Two of these cushion the end stops of a robot's turning base, so the robots need 3,000 a year.

- Each sits on a round steel post, 36 mm in diameter, which stands 22 mm out of a machined face.
- A steel stop arm, 20 mm thick, swings just above that face and can lift by 1 mm. Its straight flank should meet the damper 28 mm from the post's axis.
- If the drive runs into the stop at its peak torque, the flank presses with about 18 kN. This is rare.
- It must stay on its post without loosening and be replaceable by hand.
- Grease, dust and weld spatter reach it.

Polyurethane stands being squeezed hard and springs back, and it bears grease. It comes as extruded tube, so each damper is one cut length and no mould is needed.

The outside is 56 mm, so the flank meets it about 28 mm from the post's axis, and presses in from there. The bore is 35 mm, 1 mm less than the post. Stretched on by about 3 %, the damper grips by itself and needs neither glue nor screw, yet can be pulled off when worn. That leaves about 10 mm of polyurethane between arm and post.

I cut it 22 mm long, level with the top of the post. The arm reaches 21 mm at most when it lifts, so its whole edge always meets polyurethane.

The model, in build123d:

```python
"""Base damper."""

from collections import namedtuple
from functools import cache
from build123d import *

Damper = namedtuple("Damper", "d post height seat")  # a polyurethane sleeve on a steel post, which is pressed so deep into its casting
DAMPER_1 = Damper(56, 36, 22, 36)
STRETCH = 1  # by which the damper's bore is smaller than its post


def damper(sizes):
    with BuildPart() as part:
        with BuildSketch():
            Circle(sizes.d / 2)
            Circle((sizes.post - STRETCH) / 2, mode=Mode.SUBTRACT)
        extrude(amount=sizes.height)
    return part.part


@cache
def make_base_damper():
    return damper(DAMPER_1)


result = make_base_damper()
```
